One nut clamps a gas valve's diaphragm seal and carries the air actuator. Heights are from the face that presses on the bonnet, up positive, in mm.
- Below: a male neck, 15/16-20 UNEF, threaded from -9.6 to about -2.9. The bonnet's flange, 22 across, fills 0 to -1.5.
- Other nuts turn beneath it, with their tops at -12.
- Clamp: 17 kN, at about 60 N m with a 28.575 spanner. It is undone in service.
- Above: the actuator's flat underside, with an M16 x 1 spigot 7.2 long, tightened to 30 N m. The spigot must not touch the bonnet.
- Gas from a cracked diaphragm comes out at the bonnet's edge and must reach a leak probe outside.
- Gas cabinet, -23 to 65 °C, 8,000 a year.

Spanner flats and two threads on one axis make this a turned piece from sawn 316 hexagon bar. Roof and neck thread are cut in one chucking, so that the roof presses squarely.

The skirt reaches down to -10.4, clear of the nuts below, and engages 6.6 mm of thread. Above the thread a relief 2.5 high and 24.2 across lets the tool run out and leaves room round the bonnet's flange. It is also the weakest section, about 240 mm², where 17 kN gives 70 MPa.

The roof is 7.4 thick, so the 7.2 spigot stops 0.2 short of the bonnet. A 1.2 hole from one flat opens into the relief, where leaking gas collects. Roof and neck thread are silvered against galling, and the roof is greased so that it slips on the bonnet; the spigot thread stays bare for threadlocker.

The model, in FreeCAD:

```python
"""Bonnet nut, upright on z = 0, its skirt's lower end; the face that presses on the bonnet is at z = 10.4.

LEDGE_Z, BONNET_Z and UNION_Z are heights over the base of the valve's body.
"""

import math

import FreeCAD as App
import Part
from FreeCAD import Vector

EDGE = 0.3  # broken edge
NECK_THREAD = 23.81
NECK_RELIEF = 2.5
LEDGE_Z = 29.5
DISC_T = 0.1
BONNET_H = 4.3
UNION_AF = 28.575
UNION_CORNERS = 31.2
UNION_D = 28.2
UNION_Z, UNION_H, UNION_HEX = 23.6, 17.8, (3, 15.4)
UNION_CHAMFER = 0.6  # rise of the cones at the hexagon's ends
UNION_CORE, UNION_RELIEF_D = 22.5, 24.2
FINE_PITCH = 1
FINE_DEPTH = 0.7
SPIGOT_THREAD = 16
CROSS_D = 1.2
BONNET_Z = LEDGE_Z + 2 * DISC_T
UNION_ROOF = BONNET_Z + BONNET_H - UNION_Z


def section(corners):
    """Half the section of a round piece, from corners (r, z)."""
    points = [Vector(r, 0, z) for r, z in corners]
    return Part.Face(Part.makePolygon(points + points[:1]))


UNION_OUTSIDE = [(UNION_D / 2 - EDGE, 0), (UNION_D / 2, EDGE), (UNION_D / 2, UNION_HEX[0]),
                 (UNION_CORNERS / 2, UNION_HEX[0] + UNION_CHAMFER), (UNION_CORNERS / 2, UNION_HEX[1] - UNION_CHAMFER),
                 (UNION_D / 2, UNION_HEX[1]), (UNION_D / 2, UNION_H - EDGE), (UNION_D / 2 - EDGE, UNION_H)]
SPIGOT_CORE = SPIGOT_THREAD - FINE_PITCH
UNION_INSIDE = [(UNION_RELIEF_D / 2, 0), (UNION_CORE / 2, (UNION_RELIEF_D - UNION_CORE) / 2), (UNION_CORE / 2, UNION_ROOF),
                (SPIGOT_CORE / 2, UNION_ROOF), (SPIGOT_CORE / 2, UNION_H - FINE_DEPTH), (SPIGOT_CORE / 2 + FINE_DEPTH, UNION_H)]
UNION_TEST_Z = UNION_ROOF - NECK_RELIEF / 2

corner_r = UNION_AF / 2 / math.cos(math.pi / 6)
hexagon = [Vector(corner_r * math.cos(i * math.pi / 3), corner_r * math.sin(i * math.pi / 3), 0) for i in range(6)]
nut = Part.Face(Part.makePolygon(hexagon + hexagon[:1])).extrude(Vector(0, 0, UNION_H))
nut = nut.common(section(UNION_OUTSIDE + UNION_INSIDE[::-1]).revolve(Vector(0, 0, 0), Vector(0, 0, 1), 360))
nut = nut.cut(Part.makeCylinder(NECK_THREAD / 2, UNION_ROOF))
nut = nut.cut(Part.makeCylinder(SPIGOT_THREAD / 2, UNION_H))
nut = nut.cut(Part.makeCylinder(UNION_RELIEF_D / 2, NECK_RELIEF, Vector(0, 0, UNION_ROOF - NECK_RELIEF)))
# leak-test hole for the diaphragm seal
nut = nut.cut(Part.makeCylinder(CROSS_D / 2, UNION_AF / 2, Vector(0, UNION_AF / 2, UNION_TEST_Z), Vector(0, -1, 0)))

result = nut.removeSplitter()
Part.show(result)
```
